Design the layer under the fixed magnet core of a 230 V contactor, used indoors at 5 to 40 °C. Stops above the core leave 1 mm between its 16 × 44 mm back and the case floor. Your part pushes the core up against those stops, takes up tolerance and softens the armature's blow.

Measure from the core's centre, x across and y along it. Ribs rise through the layer: two of 2 × 24 mm at x = ±9.25, and two 8 mm wide from y = ±22.15 outward. The floor is 49.6 mm long, and a post begins at x = 18.8.

Floor windows expose an earthed steel rail: x −21 to 10, y −22 to −15; and x ±4 and ±15 to ±23, y 14.7 to 17.7. Cover them under the core and at least 6 mm beyond its sides. We need 6,000 a year.

A soft sheet can do all three jobs: press the core upward, absorb the blow and cover the windows. The pad is foam, 1.5 mm thick. In the 1 mm gap it is squeezed by a third, so it still pushes when the parts vary a little. That holds only for a foam that keeps its spring under a warm core, for the coil heats it as long as it is switched on; common packaging foam would stay flat there. The grade must still be named before the pad is made: closed-cell and flame-retardant, with a low compression set at the core's working temperature, and not silicone, whose vapour fouls switching contacts.

The outline is 32 × 48 mm. That carries it 8 mm past each side of the core, where 6 mm is asked, yet 2.8 mm short of the post and 0.8 mm short of each end wall.

Two slots of 2.4 × 25 mm drop over the long ribs with 0.2 mm a side. A notch in each end, 9 mm wide and 2 mm deep, clears the end ribs. Without these openings the foam would ride up on the ribs and leave the floor.

Every edge is a straight cut through flat sheet, so a steel-rule die makes it in one stroke. It is symmetrical, so it cannot be laid in wrongly.

The part in OpenSCAD (millimetres):

```openscad
// Core pad. Cushions and preloads the core, and shuts the floor's windows between it and the rail.

$fn = 96;

WALL = 2;
CORE_L = 44;
CORE_STACK = 16;
STACK_ROOM = CORE_STACK + 0.5;  // a stack may be half a lamination out
PAD_T = 1.5;

linear_extrude(PAD_T)
    difference() {
        square([CORE_STACK + 16, CORE_L + 4], center = true);
        for (s = [1, -1])
            translate([0, s * (CORE_L / 2 + 2)])
                square([9, 4], center = true);
        for (s = [-1, 1])
            translate([s * (STACK_ROOM + WALL) / 2, 0])
                square([WALL + 0.4, 25], center = true);
    }
```
